A ball bearing of 20 x 42 x 12 sits flush in the face of a 30 mm aluminium plate and must not creep out. Its inner ring, 27 mm across, turns with the shaft, as does a 26 mm spacer on it. A toothed pulley 70 mm across turns 3 mm in front of the plate. The thrust is light, only friction from a sliding spline further along the shaft. Design what holds the bearing in; 1,500 a year.

With 3 mm between plate and pulley, the piece has to be flat and nothing may stand on it. I use a ring of S235 sheet 2 mm thick, which leaves 1 mm to the pulley.

Its bore is 36, so it covers 3 mm of the bearing's outer ring all round and stays 4.5 mm clear of the turning inner ring. Three countersunk M3 screws on a 53 circle hold it, with their heads flush. The countersinks are 1.65 deep, just inside the sheet. That circle keeps the threads 4 mm away from the bearing's bore. The outside is 64, which leaves 2 mm of metal beyond the countersinks.

It is laser-cut, countersunk in a jig and blackened. A stamping die would not pay for so few.

The part in CadQuery (millimetres):

```python
"""Bearing retainer."""

import cadquery as cq

CLEAR = {3: 3.4, 4: 4.5, 5: 5.5, 6: 6.6, 8: 9, 10: 11, 12: 13.5, 16: 17.5, 24: 26}

SUNK_HEAD = {3: (6.7, 2), 4: (9, 2.5), 6: (13.4, 4), 12: (26.9, 8)}  # ISO 10642: head, key
RETAINER = (36, 64, 2)
RETAINER_SCREWS = 53

retainer = (
    cq.Workplane("XY")
    .circle(RETAINER[1] / 2)
    .circle(RETAINER[0] / 2)
    .extrude(RETAINER[2])
    .faces(">Z")
    .workplane(origin=(0, 0, RETAINER[2]))
    .polarArray(RETAINER_SCREWS / 2, 90, 360, 3)
    .cskHole(CLEAR[3], SUNK_HEAD[3][0], 90)
)

result = retainer
```
